Please design the washer that sets the height of a pump rotor. It sits on an 8 mm shaft, between the shaft's shoulder above and a bearing's inner ring below (8 mm bore, 12.5 mm outside). Nominal distance between the two faces is 3.0 mm.

The rotor's discs have only 0.25 mm on either side, and the parts' tolerances add up, so the fitter must be able to correct the height. A nut presses the washer with 3 kN. The corner under the shoulder has a radius that reaches out to 9.6 mm diameter. A fixed plate with a 12.1 mm bore surrounds the washer, and purge gas leaves between them; they must not touch. It spins at 60,000 rpm in vacuum. 1,500 pumps a year.

A plain ring, made in graded thicknesses, is the simplest way to correct a height. Stock runs in 0.02 mm steps either side of 3.0 mm, fine enough to centre a disc between two 0.25 mm gaps.

It is turned from 304, and both faces are ground. Faces out of parallel would bend the shaft when the nut is tightened.

The outside is 11.5 mm. That stays on the inner ring and leaves 0.3 mm to the fixed plate for the purge gas. The bore is 8.03 mm, to slide on.

One mouth has a 0.8 mm chamfer, opening to 9.63 mm, so that the washer seats on the shoulder and not on its corner radius. This end is the weakest: the face left is 20.5 mm², and 3,000 N puts 146 MPa on it, below the yield of 304.

The part in OpenSCAD (millimetres):

```openscad
// Setting washer. Kept in steps of 0.02 either side of this length; the one is fitted that centres the discs between the spiral stators.

$fn = 96;

EDGE = 0.3;  // broken edges
LEAD = 0.8;  // lead-in of seats
ROTOR_Z = 176;
ROWS = [  // root diameter, height, angle at the tip, blades, gap below
    [56, 4, 40, 36, 7],
    [54, 4, 40, 36, 7],
    [54, 3.4, 30, 36, 4.4],
    [62, 3.4, 20, 32, 4.4],
    [62, 3.4, 20, 32, 4.4],
    [72, 3.4, 16, 30, 4.4],
    [72, 3.4, 16, 30, 4.4],
    [82, 3.4, 16, 30, 0.6]];
DISCS = 3;
DRAG_PITCH = 11;

function sum(v, i = 0) = i < len(v) ? v[i] + sum(v, i + 1) : 0;

ROTOR_L = sum([for (row = ROWS) row[1] + row[4]]) + DISCS * DRAG_PITCH;
BEARING_W = 7;
UPPER_Z = 58;
SHAFT_Z = ROTOR_Z - ROTOR_L;
SHAFT_CUP_L = 10;
COLLAR_D = 11.5;
SLEEVE_BORE = 8.03;
RETAINER_Z = UPPER_Z + BEARING_W;
WASHER_T = SHAFT_Z - SHAFT_CUP_L - RETAINER_Z;

module washer(length, mouth) {
    bore_r = SLEEVE_BORE / 2;
    collar_r = COLLAR_D / 2;
    rotate_extrude()
        polygon([
            [bore_r, 0],
            [collar_r - EDGE, 0],
            [collar_r, EDGE],
            [collar_r, length - EDGE],
            [collar_r - EDGE, length],
            [bore_r + mouth, length],
            [bore_r, length - mouth]]);
}

washer(length = WASHER_T, mouth = LEAD);
```
